Two taps stand side by side in a gluing fixture. Each has a flat arm that points to the rear, and this plate keeps the arms from swinging sideways. It also ties the fixture's walls together.

Measure x from the middle, y forward from the rear edge, z from the plate's underside.

- Arms: 45.8 mm wide, at x ±145, with a half-round end centred at y 35.2. Their top faces lie at z 5. They run forward past this plate and are put in from above.
- Rear wall: 12 mm thick along the rear edge, M4 threads at y 6, x 0, ±80 and ±160.
- End walls: 12 mm thick, outer faces at x ±220, running forward to y 100. M4 threads at x ±214, y 21.5 and 89.5.
- The glue tip's axis runs 3.9 mm inside each arm's outline. Its end is 2.4 mm across and dips to z 4, into a recess in the arm; upward it widens by 0.25 mm per mm.

Hands may lean on the front edge with 50 N. The taps are painted. 300 a year.

The arms need guidance from the sides but must drop in freely, so each gets a notch that is open to the front. It is 46.4 mm wide, 0.3 mm more than the arm on each side, and has the same round end. A 45 degree slope, 1.5 mm wide, leads the arm in.

I rout the plate from phenolic laminate, which doesn't mark paint as a metal edge would. It measures 440 x 100 mm and covers all three walls. At 10 mm thick it stands 5 mm above the arms. The tip works below the plate's top, but its slender end still keeps more than 2 mm to the notch's side.

Behind each notch 12 mm of plate remains, directly over the rear wall. The middle part overhangs that wall by 88 mm. With 50 N at its front edge it sees 50 × 88 / (243 × 10² / 6) = 1.1 MPa.

Nine countersunk M4 holes keep the top flat, so nothing catches a sleeve or the tip.

Hands lean on the front edge, and the router would leave it sharp. Its edges and corners, also those at the notches' mouths, therefore have a 0.5 mm chamfer.

The part in build123d (millimetres):

```python
"""Fixture top. Here y points to the rear, and the plate's rear edge lies at y = 97.5."""

from math import radians, tan
from typing import NamedTuple
from build123d import *

RIGHT = (1, 0, 0)
REAR = (0, 1, 0)
DOWN = (0, 0, -1)
BOTH = (-1, 1)
UNDER = (Align.CENTER, Align.CENTER, Align.MAX)
G18, G14 = 9.73, 13.16  # ISO 228 pipe threads G1/8 and G1/4
PITCH = {3: 0.5, 4: 0.7, 5: 0.8, 6: 1, 8: 1.25, G18: 0.907, G14: 1.337}
CLEARANCE = {3: 3.4, 4: 4.5, 5: 5.5, 6: 6.6, 8: 9}
REAM_LEAD = 0.5
TABLE_HALF = 220
TABLE_DEPTH = 195
WALL_THICK = 12
TOP_THICK = 10
TOP_DEPTH = 100
EDGE_Y = TABLE_DEPTH / 2
BACK_Y = EDGE_Y - WALL_THICK
STATION_X = 145
NOTCH_WIDTH = 46.4
BACK_SCREWS_X, END_SCREWS_Y = [80 * k for k in range(-2, 3)], (8, 76)
NOTCH_LEAD = 1.5
FRONT_CHAMFER = 0.5  # hands lean on the front edge


class Holes(NamedTuple):
    """Like holes: where their mouths lie, the way in, and the depth of the full diameter or of the thread."""
    points: list
    along: tuple
    d: float
    depth: float
    through: bool = True
    tap: float = 0
    sink: float = 0
    bore: tuple = None
    reamed: bool = False

    @property
    def drilled(self):
        return self.depth + (0 if self.through else 3 * PITCH[self.tap] if self.tap else REAM_LEAD * self.reamed)

    @property
    def drill_d(self):
        """What the drill makes, ahead of a reamer; over 13, drills come in half millimetres."""
        return self.d if not self.reamed else round(self.d - 0.2, 1) if self.d < 13 else round(self.d) - 0.5

    def seats(self, lift=0):
        """A place at each mouth, lifted out of the hole by so much, with z pointing out."""
        out = -Vector(self.along)
        across = RIGHT if abs(out.X) < 0.5 else REAR
        return [Plane(Vector(point) + out * lift, x_dir=across, z_dir=out).location for point in self.points]

    def exits(self, lift=0):
        """The same at the far end of each hole."""
        return [seat * Rot(180, 0, 0) for seat in self.seats(-self.depth - lift)]


def countersunk(size, depth, along, points):
    return Holes(points, along, CLEARANCE[size], depth, sink=round(2.24 * size, 1))


BACK_SCREWS = [(x, EDGE_Y - WALL_THICK / 2) for x in BACK_SCREWS_X]
WALL_SCREWS = BACK_SCREWS + [(s * (TABLE_HALF - WALL_THICK / 2), y) for s in BOTH for y in END_SCREWS_Y]
FIXTURE_TOP_HOLES = countersunk(4, TOP_THICK, DOWN, [(*p, TOP_THICK) for p in WALL_SCREWS])


def half_section(*points):
    """A sketch to revolve about z, from (radius, z) points."""
    with BuildSketch(Plane.XZ) as half:
        Polygon(*points, align=None)
    return half.sketch


def hole_form(holes):
    """The room that drill, tap and counterbore leave, with its mouth at the origin."""
    r = holes.drill_d / 2
    with BuildPart() as form:
        Cylinder((holes.tap or holes.d) / 2, holes.depth + 0.01 * holes.through, align=UNDER)
        if not holes.through:
            revolve(half_section((0, 0), (0, -holes.drilled - r * tan(radians(31))), (r, -holes.drilled), (r, 0)), Axis.Z)
        if holes.sink:
            Cone(r, holes.sink / 2, holes.sink / 2 - r, align=UNDER)
        if holes.bore:
            Cylinder(holes.bore[0] / 2, holes.bore[1], align=UNDER)
    return form.part


def drill(*sets):
    """Cuts sets of holes in the piece that is being built."""
    for holes in sets:
        form = hole_form(holes)
        add([seat * form for seat in holes.seats()], mode=Mode.SUBTRACT)


def block(x, y, z, mode=Mode.ADD):
    """A box between two values of each of x, y and z."""
    add(Solid.make_box(x[1] - x[0], y[1] - y[0], z[1] - z[0], Plane((x[0], y[0], z[0]))), mode=mode)


def notches(centre_y):
    """A notch at each station, open to the front."""
    with BuildSketch() as sketch:
        with Locations([(s * STATION_X, centre_y - TOP_DEPTH / 2) for s in BOTH]):
            SlotCenterToCenter(TOP_DEPTH, NOTCH_WIDTH, rotation=90)
    return sketch.sketch


def sunk(opening, thick, lead):
    """Cuts an opening through a plate that stands on z = 0, with a slope of 45 degrees round its mouth."""
    extrude(opening, thick, mode=Mode.SUBTRACT)
    extrude(Pos(0, 0, thick - lead) * opening, lead, taper=-45, mode=Mode.SUBTRACT)


with BuildPart() as top:
    block((-TABLE_HALF, TABLE_HALF), (EDGE_Y - TOP_DEPTH, EDGE_Y), (0, TOP_THICK))
    sunk(notches(BACK_Y - NOTCH_WIDTH / 2), TOP_THICK, NOTCH_LEAD)
    chamfer(top.edges().group_by(Axis.Y)[0], FRONT_CHAMFER)
    drill(FIXTURE_TOP_HOLES)

result = top.part
```
